Each wheel leg of a four-legged field robot swivels in a bearing housing on top of a deck. This part seats that housing on the deck's frame.

Datum: the swivel axis, x fore and aft, y toward the robot's middle.
- Housing: a 100 mm barrel that passes downward, and a 156 mm flange with six M10 screws on a 128 mm circle. The circle may be turned to any angle.
- Frame: two steel cross rails, 50 mm wide, centred at x = ±85, running from y = -100 to y = 155. Their tops are level with the deck's sheet. They end against two long rails under the deck, 50 mm wide, centred at y = -125 and y = 180. The flange may stand up to 15 mm above the cross rails.
- An angle sensor's bracket needs two M6 threads at x = ±14, y = 106.
- Load: 2.45 kN upward, and a moment of 1,150 N m from a side force at the tyre.
- 120 a year, outdoors.

The moment has to reach the two cross rails without loading the thin deck. I use a flat S235 plate, 180 x 275 x 10 mm, that laps each rail by 30 mm and is welded along it.

Thickness comes from the worst screw. With the circle turned so that one screw lies on the y axis, it pulls 1,150,000 x 64 / 12,288 + 2,450 / 6 = 6.4 kN, in the middle of the 120 mm gap between the rails. The strip between bore and edge is 60 mm wide, less the 10 mm screw hole. As a clamped beam it sees about 115 MPa.

That holds only if the plate is also welded from below along the rails' inner edges, at x = ±60. The screw pulls the plate up off the rails: with welds along its own edges alone it would hang across 180 mm, unclamped, at 6,400 x 180 / 4 / 833 = about 345 MPa, and S235 yields at 235. The inner welds stop 10 mm short of the four outer screw holes, to spare their threads.

That 30° turn also brings the outer screws in to x = ±55. Unturned, they would stand at ±64, over the rails' walls.

The bore is 100.4 mm. The M10 and M6 threads are tapped in the plate, because nuts underneath would be hard to reach. It is laser cut, drilled and tapped, then powder coated after welding.

The part in CadQuery (millimetres):

```python
"""Pivot plate. Welded along both cross rails, which take the leg's moments to the long rails."""

import cadquery as cq

HOUSING_D = 100
FLANGE_PCD = 128
FLANGE_SCREWS = 6
PIVOT_Z = 960
SENSOR_SCREWS = [(-14, 106), (14, 106)]
DECK_Z = 950
RAIL = (50, 50, 2.5)
RAIL_VS = (-180, 125)
BAY_VS = (RAIL_VS[0] + RAIL[0] / 2, RAIL_VS[1] - RAIL[0] / 2)  # between the long rails, measured outward from the axis (-y); the cross rails rise through the deck there, and lie flush with its top
PIVOT_PLATE_HALF, PIVOT_PLATE_LAP = 90, 10
PIVOT_FLANGE_TURN = 180 / FLANGE_SCREWS  # the pivot housing's screws come through between the cross rails

plate = (
    cq.Workplane("XY")
    .center(0, -sum(BAY_VS) / 2)
    .rect(2 * PIVOT_PLATE_HALF, BAY_VS[1] - BAY_VS[0] + 2 * PIVOT_PLATE_LAP)
    .extrude(DECK_Z - PIVOT_Z)
    .edges("|Z")
    .fillet(PIVOT_PLATE_LAP)
    .faces(">Z")
    .workplane(origin=(0, 0, 0))
    .hole(HOUSING_D + 0.4)
    .polarArray(FLANGE_PCD / 2, PIVOT_FLANGE_TURN, 360, FLANGE_SCREWS)
    .hole(10)
    .pushPoints(SENSOR_SCREWS)
    .hole(6)
)

result = plate
```
